A hand-held toy detector needs a cover over its two button cells. Children must not get in without a tool, and whatever fixes the cover must stay with it when it is open.

The datum is the middle of the opening's lower edge, on the case's outer face. The opening is 16 mm wide and 20.6 mm high, with 1.5 mm corners, in a wall 1.4 mm thick. Ledges along both sides support the cover 1.4 mm in from the outer face. The cells, 11.6 mm across, lie crosswise with their axis 14.2 mm up and 7.3 mm in. On the centreline, 3.8 mm up, stands a boss whose end is 3.3 mm in. It is bored for a 2 mm thread, with a clear length first. The outside should be flush, as it is held in the hand. Yearly need: 50,000.

The cells come within 1.5 mm of the outer face, so over them the cover can only be a flat plate. I make it 1.4 mm thick, flush with the case and resting on the ledges, with 0.15 mm of play all round.

One screw at the bottom needs a partner at the top: a tongue 7 mm wide and 1 mm thick that hooks 1.25 mm behind the case wall. It lies above the cells, where their round leaves room.

Round the screw the plate dips into a well that lands on the boss. The head sits 1.9 mm deep, below the surface, on a 1.4 mm floor. The hole there is 1.7 mm. The 2 mm thread of a screw with a waisted shank cuts through it once and then hangs behind it, so the screw cannot fall out. ABS, injection moulded, parting at the inner face.

The model, in build123d:

```python
"""Cell cover. X runs across it, Y up and Z into the case.
The middle of the opening's lower edge, on the case's outer face, lies at (28.5, 54.8, -9.3)."""

from build123d import *

DRAFT = 0.6
WALL = 1.4
SMALL_SCREW = (2, 6, 3.8, 1.66)
CAPTIVE_HOLE = 1.7
HALF = 9.3
INSIDE = HALF - WALL
SCREW_SINK, SCREW_FLOOR = 1.9, 1.4
HATCH, HATCH_SCREW, HATCH_PLAY = (20.5, 36.5, 54.8, 75.4), (28.5, 58.6), 0.15
HATCH_TONGUE = (7, 1.4)
CUT = Mode.SUBTRACT


def drafted(sketch, start, end, mode=Mode.ADD, lean=DRAFT):
    """Extrudes a sketch from the height start to the height end, narrowing by the draft."""
    base = Plane((0, 0, start), x_dir=(1, 0, 0), z_dir=(0, 0, end - start))
    for face in sketch.faces():
        with BuildPart() as feature:
            extrude(face.moved(Pos(0, 0, start)), abs(end - start), dir=base.z_dir)
            if lean:
                draft(feature.faces().filter_by(Plane.XY, reverse=True), base, lean)
        add(feature.part, mode=mode)


def block(x0, x1, y0, y1, start, end, mode=Mode.ADD, lean=DRAFT, r=0):
    with BuildSketch() as plan:
        with Locations(((x0 + x1) / 2, (y0 + y1) / 2)):
            Rectangle(abs(x1 - x0), abs(y1 - y0))
        if r:
            fillet(plan.vertices(), r)
    drafted(plan.sketch, start, end, mode, lean)


def boss(d, start, end, mode=Mode.ADD, lean=DRAFT):
    with BuildSketch() as plan:
        Circle(d / 2)
    drafted(plan.sketch, start, end, mode, lean)


def hole(d, start, end):
    boss(d, start, end, CUT, lean=0)


def screw_well(face, way, sink=SCREW_SINK, bore=SMALL_SCREW[0] + 0.2):
    """A sunk seat for a small screw's head in an outer face; way points inward."""
    boss(SMALL_SCREW[2] + 2.6, face + way * WALL, face + way * (sink + SCREW_FLOOR))
    boss(SMALL_SCREW[2] + 0.3, face + way * sink, face, CUT, lean=-DRAFT)
    hole(bore, face, face + way * (sink + SCREW_FLOOR))


x0, x1, y0, y1 = (edge + way * HATCH_PLAY for edge, way in zip(HATCH, (1, -1, 1, -1)))
middle, (width, reach) = (x0 + x1) / 2, HATCH_TONGUE
with BuildPart() as cover:
    block(x0, x1, y0, y1, -INSIDE, -HALF, lean=0, r=1.4)
    block(middle - width / 2, middle + width / 2, y1 - 1.5, y1 + reach, -INSIDE, 1 - INSIDE, lean=0)
    with Locations(HATCH_SCREW):
        screw_well(-HALF, 1, bore=CAPTIVE_HOLE)

result = cover.part
```
